A desk column's rectangular tube needs a floor near its lower end, to bolt the column to its foot and to carry the lifting gear inside. That floor is your part; we build 6,000 columns a year.

Datum: the tube's axis and lower rim, y along the foot.
- Tube bore 57 (x) × 72 (y), corner radius 2.5. Your underside sits at z = 2, so that the weld stays off the foot.
- Four M6 screws come up from the foot at x ±17, y ±24.
- On your upper face stands a plate, 26 × 60, with two M6 threads at y ±21. Its screws enter from below, and their heads must not reach the foot.
- The sliding tube comes down to z = 10.

Loads: up to 1,300 N down through the middle, and a 158 N m bending moment on the column in the y direction, which the foot screws hold.

The foot screws decide the thickness. If the column rocks about its rim, 37.5 from the axis, the far pair pulls with 158,000 / (37.5 + 24) = 2.6 kN, or 1.3 kN a screw. A 6 mm plate gives M6 one diameter of thread, which is ample for that, and its top at z = 8 stays 2 mm under the sliding tube.

It is S235, the same weldable steel as the tube, stamped to 56.6 × 71.6. That is 0.4 under the bore, so it drops in. It is pushed against two sides, hence the outline's 0.2 offset from the hole pattern. Holes and threads are made after welding, so they sit true to the tube and not to the plate's edge.

The two middle holes are 6.6, countersunk from below at 90°, so the screw heads lie flush and the 2 mm recess stays free.

The model, in OpenSCAD:

```openscad
// Base plate; z = 0 is its underside, 2 above the tube's lower rim.

$fn = 96;

PLATE = 6;
WALL = 1.5;
M6_CLEAR = 6.6;
FIT_UP = 0.4;  // the plate is so much smaller than the bore each way, and lies against two adjoining sides
FOOT_BOLTS = [48, 34];
OUTER = [60, 75];
BORE = OUTER - 2 * WALL * [1, 1];
STRUT_BOLTS = 42;
eps = 0.01;

module plate() {
    translate([FIT_UP / 2, FIT_UP / 2, 0])
        linear_extrude(PLATE)
            offset(r = 3) offset(delta = -3)
                square(BORE - FIT_UP * [1, 1], center = true);
}

module hole(d) {
    translate([0, 0, -eps])
        cylinder(h = PLATE + 2 * eps, d = d);
}

// 90 degree countersink, open at the underside
module csk_hole(d, csk_d) {
    hole(d);
    translate([0, 0, -eps])
        cylinder(h = csk_d / 2 + eps, r1 = csk_d / 2 + eps, r2 = 0);
}

difference() {
    plate();

    for (x = [-1, 1] * FOOT_BOLTS[1] / 2, y = [-1, 1] * FOOT_BOLTS[0] / 2)
        translate([x, y, 0])
            hole(2 * 3);

    for (y = [-1, 1] * STRUT_BOLTS / 2)
        translate([0, y, 0])
            csk_hole(M6_CLEAR, 2 * 6.72);  // ISO 10642 M6
}
```
